- Two of these push a robot vacuum's bumper forward again after a touch; 200,000 are needed a year.
- Datum: outer end of a flat seat on the chassis's front wall. The seat runs 20 mm inward and is 12.4 mm high.
- The seat has a 1.7 mm pilot hole, 5.2 mm from the datum.
- The bumper's smooth inner face lies 10.0 mm ahead of the seat at rest and 6.0 mm when pushed in.
- A rib on that face stands 44.5 mm inward from the datum. It sways 2 mm either way with the bumper.
- Force: at most 1.5 N from each spring at full travel, so that a light touch still trips the switches.
- Household dust and damp; many thousands of strokes.

At most 1.5 N over 4 mm of travel calls for a thin, long leaf. It is 0.2 mm stainless spring steel 301, 12 mm wide. A progressive die pierces it, bends it once and shears it from strip of its own width, so there is no scrap at the sides.

The 12 mm root lies on the seat, with a 2.4 mm hole for a screw. From there 30 mm of leaf rises at 23°. Its stiffness is 3 × 190,000 × 0.008 / 30³ = 0.17 N/mm, which makes about 1.0 N at full travel, 5.9 mm from the free shape. The bending stress reaches about 400 MPa, far under the yield of hard 301.

In plan the free tip ends 39.7 mm from the root's end and slides about 1.6 mm further when fully pressed, so it stays clear of the swaying rib. The bumper weighs about 0.14 kg and takes about 0.4 N to slide at a friction coefficient of 0.3. The bend of 23° gives 1.9 mm of preload, and the two springs together push with 0.6 N at rest. At 19.6° the preload would be only 0.2 mm and the pair's push less than 0.1 N, and the bumper would stop about 1 mm short. The return over the last millimetre depends on low friction and must be tested.

CAD program (FreeCAD, mm):

```python
"""Bumper spring. Leaf spring; its root lies on z = 0, and z points forward. x runs inward from the root's outer end, which lies 0.2 mm inward of the brief's datum"""

import math
import FreeCAD as App
import Part
from FreeCAD import Vector

SMALL_CLEAR = 2.4
LEAF_T = 0.2
LEAF_W = 12
LEAF_ROOT = 12
LEAF_L = 30
LEAF_ANGLE = 23  # of the free leaf; the bumper at rest presses its tip back by 1.9


def polar(r, degrees):
    return r * math.cos(math.radians(degrees)), r * math.sin(math.radians(degrees))


def bent_strip(root, bend, tip, thickness, radius):
    """Side view of a strip: the inner line through the points, with its bend rounded, thickened to the right."""
    root, bend, tip = [Vector(x, 0, z) for x, z in (root, bend, tip)]
    way_in = (bend - root).normalize()
    way_out = (tip - bend).normalize()
    right_in = Vector(way_in.z, 0, -way_in.x)
    right_out = Vector(way_out.z, 0, -way_out.x)
    right_mid = (right_in + right_out).normalize()

    setback = radius * math.tan(way_in.getAngle(way_out) / 2)
    start = bend - way_in * setback
    end = bend + way_out * setback
    middle = start - right_in * radius + right_mid * radius

    root_outer = root + right_in * thickness
    start_outer = start + right_in * thickness
    middle_outer = middle + right_mid * thickness
    end_outer = end + right_out * thickness
    tip_outer = tip + right_out * thickness

    curves = [
        Part.LineSegment(root, start),
        Part.Arc(start, middle, end),
        Part.LineSegment(end, tip),
        Part.LineSegment(tip, tip_outer),
        Part.LineSegment(tip_outer, end_outer),
        Part.Arc(end_outer, middle_outer, start_outer),
        Part.LineSegment(start_outer, root_outer),
        Part.LineSegment(root_outer, root),
    ]
    return Part.Face(Part.Wire([c.toShape() for c in curves]))


dx, dz = polar(LEAF_L, LEAF_ANGLE)
side = bent_strip((0, LEAF_T), (LEAF_ROOT, LEAF_T), (LEAF_ROOT + dx, LEAF_T + dz), LEAF_T, 2)
leaf = side.translated(Vector(0, -LEAF_W / 2, 0)).extrude(Vector(0, LEAF_W, 0))
leaf = leaf.cut(Part.makeCylinder(SMALL_CLEAR / 2, 2, Vector(5, 0, -1)))

result = leaf
Part.show(result)
```
